Two beams of a floor track must be tied into one frame, and a cable tray between them needs supports. This part does both jobs.

- It is welded between the beams' flat inner faces, which are 200 apart. The beams' corners are rounded by 10, so these flats begin 10 above the beams' underside.
- The tray's underside lies 50 above the beams' underside. The tray is held by M4 screws, 75 to each side of the track's middle.
- The carriage's drive pushes on one beam only, with up to 2 kN along the track. Eight of these members share what passes to the other beam.
- The tray carries a plastic cable chain of about 3 kg and its cables.
- Indoors, painted with the frame.
- 480 a year.

A 50 mm square tube reaches from the beams' underside straight to the tray, so no spacer is needed. It is sawn to 200 from S235, which welds to the beams without special care.

If all 2 kN crossed over, each of the eight would take 250 N. Fixed at both ends over 200, it bends with 250 × 100 = 25 N m at the weld. A 4 mm wall gives a section modulus near 9,800 mm³, so the stress is about 2.6 MPa.

The tube's bottom wall faces the beams' rounded corners across a gap of 2 to 10, so each end is welded along the top and down both sides, and not underneath. The two side welds alone, 34 long and 50 apart, would take 25 N m with 500 N each. At a throat of 2.5 mm that is about 6 MPa, which is still little.

Strength would allow a thinner wall, but the screws do not. Two M4 threads go through the top at ±75, and 4 mm gives them 5.7 turns without nuts that nobody could reach inside the tube. They are tapped after welding, so they line up along the bed.

The model, in CadQuery:

```python
"""Cross tube. x runs from beam to beam, with 0 at the track's middle; z = 0 is the tube's axis, 25 above the beams' underside."""

import cadquery as cq

BEAM = 100
BEAM_X = 150
CROSS, CROSS_WALL, CROSS_R = 50, 4, 6  # cross tubes under the tray
TRAY_SCREW_X = 75
TRAY_SCREW_D = 4

CROSS_L = 2 * BEAM_X - BEAM
CROSS_BORE = CROSS - 2 * CROSS_WALL

bore = cq.Workplane("XY").box(CROSS_L, CROSS_BORE, CROSS_BORE).edges("|X").fillet(CROSS_R - CROSS_WALL)

tube = (
    cq.Workplane("XY")
    .box(CROSS_L, CROSS, CROSS)
    .edges("|X")
    .fillet(CROSS_R)
    .cut(bore)
    .faces(">Z")
    .workplane()
    .pushPoints([(-TRAY_SCREW_X, 0), (TRAY_SCREW_X, 0)])
    .hole(TRAY_SCREW_D, CROSS_WALL)
)

result = tube
```
